In our vacuum transfer rod, two guide rollers and two trolley wheels run on fixed axles; the remaining wheels are adjustable. We need that fixed axle.

Each wheel is a dry ball bearing, 3 × 8 × 3, with a 0.5 mm shim on either side. It sits in the middle of a 10 mm wide steel lug, in a 4.2 mm slot, and a Ø3 hole runs right through both cheeks. On the trolley the flat face round the hole reaches only 1.8 mm from the hole's axis on one side, where a fillet begins.

The wheel presses across the axle with up to 25 N. The axle must stay in for good through about 20 transfers a day and bakes at 230 °C. It works at 10⁻¹¹ mbar, so it may trap no gas and carry no grease. A rod takes four, which makes 240 a year.

A plain riveted pin does this job without a thread or clip that could work loose in the vacuum. It is turned from 316L, which is ductile enough for its tail to be rolled over cold once the wheel is in.

The shank is Ø2.99 and 10 mm long, so it slips by hand through wheel and lug with only 0.01 mm of play and ends level with the lug's faces. With 25 N in the middle of a 7.1 mm span between the cheeks' centres, it bends at 25 × 7.1 / 4 / 2.6 mm³ = 17 MPa.

The head is Ø3.6 × 0.5 mm. That is as wide as the trolley's flat allows: a larger one would ride up on the fillet. The tail is rolled out to the same size. A Ø2 hollow leaves it a thin rim that spreads easily, and being open at the end it traps no gas. The model shows the pin as turned, before rolling. Its tail is Ø2.99 like the shank, since one of Ø3.6 would not pass the Ø3 hole. It is 0.9 mm long, with the hollow as deep, to hold the 3.5 mm³ of metal in the rolled rim; at the rim's own 0.5 mm it would hold only 1.9 mm³.

The model, in FreeCAD:

```python
"""Axle pin. As turned: the tail is rolled out to the size of the head once the wheel is in."""

from math import radians, tan

import FreeCAD as App
import Part
from FreeCAD import Vector

SLIDE_FIT = 0.01  # on the diameter: the shank lies so much under the wheel's bore, to slip in by hand
DRILL_POINT = 118
WHEEL_BORE = 3  # of the 3 x 8 x 3 wheels
LUG_W = 10
PIN_D, PIN_HEAD_D, PIN_HEAD_H, PIN_HOLLOW_D = WHEEL_BORE, 3.6, 0.5, 2
PIN_TAIL_L = 0.9  # holds the metal of a rolled rim as wide and high as the head
DOWN = Vector(0, 0, -1)
FLIP = App.Rotation(Vector(1, 0, 0), 180)


def blind_hole(d, depth):
    """The room of a drilled hole with its point, below z = 0."""
    point = d / 2 / tan(radians(DRILL_POINT / 2))
    bore = Part.makeCylinder(d / 2, depth, Vector(0, 0, 0), DOWN)
    tip = Part.makeCone(d / 2, 0, point, Vector(0, 0, -depth), DOWN)
    return bore.fuse(tip)


tail_d = PIN_D - SLIDE_FIT  # passes wheel and lug with the shank
tail_l = PIN_TAIL_L

shank, cheek = PIN_D - SLIDE_FIT, LUG_W / 2
hollow = blind_hole(PIN_HOLLOW_D, tail_l)
hollow.Placement = App.Placement(Vector(0, 0, -cheek - tail_l), FLIP)

pin = Part.makeCylinder(shank / 2, LUG_W, Vector(0, 0, -cheek))
head = Part.makeCylinder(PIN_HEAD_D / 2, PIN_HEAD_H, Vector(0, 0, cheek))
tail = Part.makeCylinder(tail_d / 2, tail_l, Vector(0, 0, -cheek - tail_l))
pin = pin.multiFuse([head, tail]).cut(hollow).removeSplitter()

result = pin
Part.show(result)
```
